In a motor drive's power module, an outside brake resistor is switched through this small conductor on a 70 x 32 alumina plate. From the plate's centre, in mm:

- A 6 x 6 transistor chip is soldered on at (-14, 11.4).
- Two 0.4 wires, running along x, end at (-23.2, 9.5).
- Three 0.5 wires lead to the resistor's terminal, whose foot lies at (-22.9, 18).
- Neighbouring copper ends at x = -26.6 on the left and y = 7 below, and begins at x = -9.6 on the right. Up to 1200 V may stand across a gap, under gel: keep at least 0.7.
- Keep 0.8 from the plate's edge at y = 16.
- The plate's back is covered with 0.3 copper foil.

The works has no etching line and needs 200,000 a year.

One rectangle, 15.4 x 7.2, holds the chip at its right end and both groups of wires at its left, so it needs no neck or arm. It is blanked from 0.3 copper foil, as thick as the foil on the back, and bonded to the alumina.

The height leaves 0.6 of copper above and below the chip for the solder's edge. The length leaves almost 2 mm to the left of the bonds, and the terminal's wires start straight opposite their foot.

All three neighbours are 0.8 away, so 1200 V makes 1.5 kV/mm in the gel. The upper edge stops 1 mm from the plate's edge. Corners have a radius of 0.3, which the blanking die needs and which keeps the field from peaking there.

The part in CadQuery (millimetres):

```python
"""Brake pad.

x and y are measured from the alumina plate's centre, z from the underside of the copper baseplate
that the alumina is soldered to. PLATE_T is that baseplate's thickness, CERAMIC_T the alumina's.
"""

import cadquery as cq

PLATE_T = 3
SOLDER_T, FOIL_T, CERAMIC_T = 0.4, 0.3, 0.38
FOIL_Z = PLATE_T + SOLDER_T
CERAMIC_Z = FOIL_Z + FOIL_T
TRACK_Z = CERAMIC_Z + CERAMIC_T
TRACK_R = 0.3
BRAKE_PAD, BRAKE_PAD_X = (15.4, 7.2), -18.1
BRAKE_Y = 11.4

result = (
    cq.Workplane("XY", origin=(BRAKE_PAD_X, BRAKE_Y, TRACK_Z))
    .box(*BRAKE_PAD, FOIL_T, centered=(True, True, False))
    .edges("|Z")
    .fillet(TRACK_R)
)
```
